We need the anticlockwise propeller (seen from above) for an 80 g pocket quadcopter with four rotors. Each must lift 20 g at about 15,400 rpm for no more than 1.3 mN m or so, and run up to 18,700 rpm. It goes on a plain 1.46 mm steel shaft that ends 18.4 mm above the belly. The arm's top is at 12.2 mm, with a low collar round the shaft, and the propeller may start at 13 mm.

When the arm folds, the propeller slides under a lid edge that is 21 mm above the belly over the hub and falls to about 19.7 mm over the blade's tip, and lies lengthwise in a pocket, close beside the propeller of that side's other arm. The pocket's nearer end is about 33.5 mm from the shaft's axis. It will hit grass and fingers. Users should be able to pull it off and replace it by hand, yet it must not fly off. Volume is 200,000 a year.

Diameter is the cheapest way to save power, so I use the pocket's length: 65 mm across, with 1 mm to spare at the pocket's end. At a thrust coefficient of about 0.135, that gives 0.135 x 1.2 x 257² x 0.065⁴ = 0.19 N at 15,400 rpm, close to 20 g. A thrust test has to confirm it.

There are two blades, because two lie flat in a narrow pocket. They are broad near the hub and 5.3 mm wide at the tip, and their pitch falls from 26° to about 18° as the speed rises outward. They are 0.81 to 0.86 mm thick in the middle and about 0.6 mm at the edges. Moulded PP bends on a hit where a stiffer plastic would chip.

The hub is 4 mm across and 6.6 mm high, and its top at 19.6 mm passes the lid edge with 1.4 mm to spare. The blades reach 19.3 mm, and pass the lower edge at their tip with about 0.4 mm. Its bore clears the shaft except at three small ribs with 0.05 mm of interference over about 5 mm. I estimate a pull of 25 N to free it.

CAD program (build123d, mm):

```python
"""Propeller."""

import functools
import math
from build123d import *

RIB_DRAFT = 0.5
LEAD_IN = 0.3
SHAFT_D = 1.46
SHAFT_L = 16
SHAFT_Z = 2.4
PROP_CRUSH, PROP_RIB = 0.05, 0.25  # the propeller's three crush ribs: their interference and width; a pull of about 25 N frees them
PROP_D, PROP_HUB, PROP_Z0, PROP_Z1 = 65, 4, 13, 19.6
BLADE_PLAN = [(0, 3.1, 0), (6, 3.1, 20), (PROP_D / 2, 2.7, 1.8), (PROP_D / 2, -2.6, 2), (6.8, -6.7, 0.8), (3.6, -3.3, 2), (0, -3.1, 0)]
BLADE_T, BLADE_EDGE, BLADE_CAMBER = 0.9, 0.6, 0.025  # thickness in the middle and at the edges, measured along z; square to the blade it is up to 10% less
BLADE_ROWS = [(0, 3.7, -3.7, 17.9, 0), (4.2, 3.6, -7.2, 17.5, 21), (8.4, 3.6, -7.2, 17.3, 26), (12.6, 3.5, -6.5, 17.4, 26), (16.8, 3.4, -5.8, 17.6, 24),
              (21, 3.4, -5.1, 17.8, 22), (25.2, 3.3, -4.4, 17.9, 20), (29.4, 3.3, -3.8, 18, 19), (33.6, 3.2, -3.2, 18, 18),
              (37.8, 3.2, -3.2, 18, 18)]  # radius, front, back, height, pitch angle


def tan(degrees):
    return math.tan(math.radians(degrees))


def outline(corners, grow=0):
    """A polygon whose corners (x, y, radius) are rounded; grow moves all its sides outward."""
    area = sum(a[0] * b[1] - a[1] * b[0] for a, b in zip(corners, corners[1:] + corners[:1]))
    corners, moved = corners[::1 if area > 0 else -1], []
    for before, corner, after in zip(corners[-1:] + corners, corners, corners[1:] + corners[:1]):
        a, b = ((Vector(q[:2]) - Vector(p[:2])).normalized().cross(Vector(0, 0, 1)) for p, q in ((before, corner), (corner, after)))
        moved.append((Vector(corner[:2]) + (a + b) * (grow / (1 + a.dot(b))), corner[2] and corner[2] + grow * math.copysign(1, a.cross(b).Z)))
    with BuildSketch() as shape:
        Polygon(*[point for point, _ in moved], align=None)
        for point, radius in moved:
            if radius > 0:
                fillet(shape.vertices().sort_by_distance(point)[0], radius)
    return shape.face()


def drafted(plan, z0, z1, draft=RIB_DRAFT, grow=0):
    """A prism on a face or on a list of corners, which has their size (and grow more all round) at z0, and narrows toward z1."""
    high = abs(z1 - z0)
    if draft < 0:
        return drafted(plan, z1, z0, -draft, grow - high * tan(draft))
    with BuildPart() as prism:
        with BuildSketch():
            add(outline(plan, grow) if isinstance(plan, list) else plan)
        extrude(amount=high, taper=draft)
    rises = prism.part.center().Z > 0
    return (prism.part if rises == (z1 > z0) else prism.part.mirror(Plane.XY)).moved(Location((0, 0, z0)))


def post(x, y, z0, z1, d, draft=RIB_DRAFT):
    """A boss or cored hole that is d across at z0 and narrows toward z1."""
    high, foot = abs(z1 - z0), Plane((x, y, z0), z_dir=(0, 0, z1 - z0))
    return Solid.make_cone(d / 2, d / 2 - high * tan(draft), high, foot) if draft else Solid.make_cylinder(d / 2, high, foot)


def mouth(x, y, z, inward, d, size=LEAD_IN):
    """The lead-in of a bore that is d across and runs up (1) or down (-1) from z."""
    return post(x, y, z - inward * 0.1, z + inward * (size + 0.1), d + 2 * size + 0.2, 45)


def handed(part, hand):
    return part if hand > 0 else part.mirror(Plane.XZ)


def blade_line(front, back, height, pitch):
    """Front, middle and back point of a blade section's mean line, as (y, z)."""
    z = lambda y: height + y * tan(pitch)
    middle = (front + back) / 2
    return (front, z(front)), (middle, z(middle) + BLADE_CAMBER * (front - back) * (pitch > 0)), (back, z(back))


@functools.cache
def make_propeller(hand=1):
    """Turns anticlockwise, seen from above."""
    with BuildPart() as blade:
        for radius, *row in BLADE_ROWS:
            with BuildSketch(Plane.YZ.offset(radius)):
                with BuildLine():
                    upper, lower = (ThreePointArc([(y, z + s * t / 2) for (y, z), t in zip(blade_line(*row), (BLADE_EDGE, BLADE_T, BLADE_EDGE))]) for s in (1, -1))
                    Line(upper @ 0, lower @ 0)
                    Line(upper @ 1, lower @ 1)
                make_face()
        loft()
        add(drafted([(x or -1, y, r) for x, y, r in BLADE_PLAN], PROP_Z0, PROP_Z1 + 1, 0), mode=Mode.INTERSECT)
    with BuildPart() as propeller:
        add([blade.part, blade.part.rotate(Axis.Z, 180)])
        with BuildSketch(Plane.XZ):
            r, waist = PROP_HUB / 2, BLADE_ROWS[0][3]
            add(outline([(0, PROP_Z0, 0), (r - 0.1, PROP_Z0, 0.3), (r, waist, 0), (r - 0.25, PROP_Z1, 1), (0, PROP_Z1, 0)]))
        revolve(axis=Axis.Z)
        add(propeller_bore(), mode=Mode.SUBTRACT)
    return handed(propeller.part, hand)


def propeller_bore():
    """Clear of the shaft but for three ribs, which grip it."""
    with BuildPart() as bore:
        with BuildSketch(Plane.XY.offset(PROP_Z0)):
            Circle((SHAFT_D + PROP_CRUSH) / 2)
            with PolarLocations(SHAFT_D / 2, 3):
                Rectangle(PROP_RIB, PROP_RIB, mode=Mode.SUBTRACT)
            Circle((SHAFT_D - PROP_CRUSH) / 2)
        extrude(amount=SHAFT_Z + SHAFT_L - PROP_Z0)
        add(mouth(0, 0, PROP_Z0, 1, SHAFT_D - PROP_CRUSH))
    return bore.part


result = make_propeller()
```
